Each leg of a powered walking frame hangs on one pin, about which it swings 15 degrees inward and 25 degrees outward. Technicians take the leg off by drawing this pin, with hand tools. Design the pin.

- It passes through a fork 50 mm over its outer faces. The fork's two legs are 8.9 mm thick and bored 10 mm.
- Between them are two bronze bushes, bored 10.04 mm before pressing closes them slightly. Each is 11 mm long, with its middle 10.5 mm from the centre.
- The hip drive twists the joint across the pin with up to 54 N m, which loads the bushes in opposite directions.
- It must not work out in use, indoors.
- Ten are needed a year.

Bending decides the strength. The twist puts 54 / 0.0411 = 1.3 kN on each fork leg, about 10 mm from the middle of the nearest bush, which makes 13 N m.

The pin is ground to 9.96 mm so that it slides in by hand. A 5.5 mm hole runs right through it, taking out 30% of the shank's metal for 9% of its bending strength. The stress is then 13,200 / 88 = 150 MPa, comfortable for 42CrMo4, which also gives the bushes a good ground surface.

A 14 mm head, 2 mm thick, stops it at one side of the fork. At the other a groove 8 mm in diameter takes a standard DIN 6799 clip, starting 0.2 mm beyond the fork's face. With that clip off, the pin draws out and the leg comes free. The pin is turned, drilled, ground and blackened.

CAD program (FreeCAD, mm):

```python
"""Hinge pin."""

import FreeCAD as App
import Part
from FreeCAD import Vector

LEAD_IN = 0.5
HINGE_PIN_D = 10
BLOCK_HALF = 25

CLIP_GROOVE = (2 * BLOCK_HALF + 0.2, 2 * BLOCK_HALF + 1.3)  # for a DIN 6799 clip of 8
HINGE_PIN_L, HINGE_PIN_BORE = 2 * BLOCK_HALF + 3.5, 5.5

head_r = 14 / 2
pin_r = (HINGE_PIN_D - 0.04) / 2

head_lead_in = Part.makeCone(head_r - LEAD_IN, head_r, LEAD_IN, Vector(0, 0, -2))
head = Part.makeCylinder(head_r, 2 - LEAD_IN, Vector(0, 0, -2 + LEAD_IN))
shank = Part.makeCylinder(pin_r, HINGE_PIN_L - LEAD_IN)
tip = Part.makeCone(pin_r, pin_r - LEAD_IN, LEAD_IN, Vector(0, 0, HINGE_PIN_L - LEAD_IN))
pin = head_lead_in.multiFuse([head, shank, tip]).removeSplitter()

bore = Part.makeCylinder(HINGE_PIN_BORE / 2, HINGE_PIN_L + 4, Vector(0, 0, -4))
pin = pin.cut(bore)

groove_base = Vector(0, 0, CLIP_GROOVE[0])
groove_w = CLIP_GROOVE[1] - CLIP_GROOVE[0]
groove = Part.makeCylinder(12 / 2, groove_w, groove_base).cut(
    Part.makeCylinder(8 / 2, groove_w, groove_base)
)
pin = pin.cut(groove)

result = pin
Part.show(result)
```
